A robot's forearm is a hollow welded box, and needs a bearing hub at its elbow and another at its wrist.

- The box's side plates are 6.35 mm thick, with outer faces 100 mm apart. Each has an 82.4 mm hole for the hub. Nothing may stand out past those faces.
- A 40 mm pin runs through, on two taper roller bearings 40 x 68 x 19 mm, back to back. A 50 x 68 x 7 mm lip seal covers each from outside.
- Load: 20 kN across the pin, together with 1.7 kN m that tries to twist the forearm sideways.
- The two hubs' axes must be parallel in the finished forearm.
- 100 a year.

The sideways twist decides where the bearings go: as far apart as the box allows. With the hub flush at 100 mm and a seat 26 mm deep in each end, their middles are 67 mm apart. Back to back, they act on the pin still farther out, at load centres 15 mm from the shoulders of their seats, and so 48 + 2 x 15 = 78 mm apart. The twist then loads each with 1.7 / 0.078 = 22 kN. Side by side in the middle, with 30 mm between those centres, they would see 57 kN.

The outside is 82 mm, which slips into the plates' holes with 0.2 mm all round and leaves a 7 mm wall at the seats, similar to the plate it is welded to. Between the seats the bore narrows to 60 mm, and its shoulders take the thrust.

I turn it from S355 tube, which welds well. The seats are bored only in the welded forearm, since weld heat would spoil both their roundness and their alignment.

The hub's ends lie flush with the plates, so its welds must be ground flush too. With only a 0.5 mm chamfer there, a bead would keep little more than its root. The outer edge at each end therefore has a 4 mm chamfer at 45 degrees, which the weld fills. Behind it, 2.35 mm of the plate's thickness still centres the hub, and the seats' unbored stock backs the groove during welding.

CAD program (CadQuery, mm):

```python
"""Forearm boss."""

import cadquery as cq

LEAD_IN = 0.5
TIGHT = 0.02
PIVOT_BEARING = (40, 68, 19)
PIVOT_SEAL = (50, 68, 7)
SEAT_SHOULDER = 60
PIVOT_SEAT, SEAT_DEPTH = PIVOT_BEARING[1] - TIGHT, PIVOT_BEARING[2] + PIVOT_SEAL[2]
BOSS_D = 82
WIDE = 100
WELD_GROOVE = 4  # chamfer round each end; the weld fills it and is ground flush


def bearing_seats(hub):
    """A fitting bore with its lead-in."""
    return (
        hub.faces(">Z").workplane(origin=(0, 0, 0))
        .cboreHole(SEAT_SHOULDER, PIVOT_SEAT, SEAT_DEPTH)
        .faces("<Z").workplane(origin=(0, 0, 0))
        .cboreHole(SEAT_SHOULDER, PIVOT_SEAT, SEAT_DEPTH)
        .faces("<Z or >Z").edges(cq.selectors.RadiusNthSelector(0))
        .chamfer(LEAD_IN)
    )


def boss(width):
    hub = (
        cq.Workplane("XY")
        .cylinder(width, BOSS_D / 2)
        .faces("<Z or >Z").edges()
        .chamfer(WELD_GROOVE)
    )
    return bearing_seats(hub)


result = boss(WIDE)
```
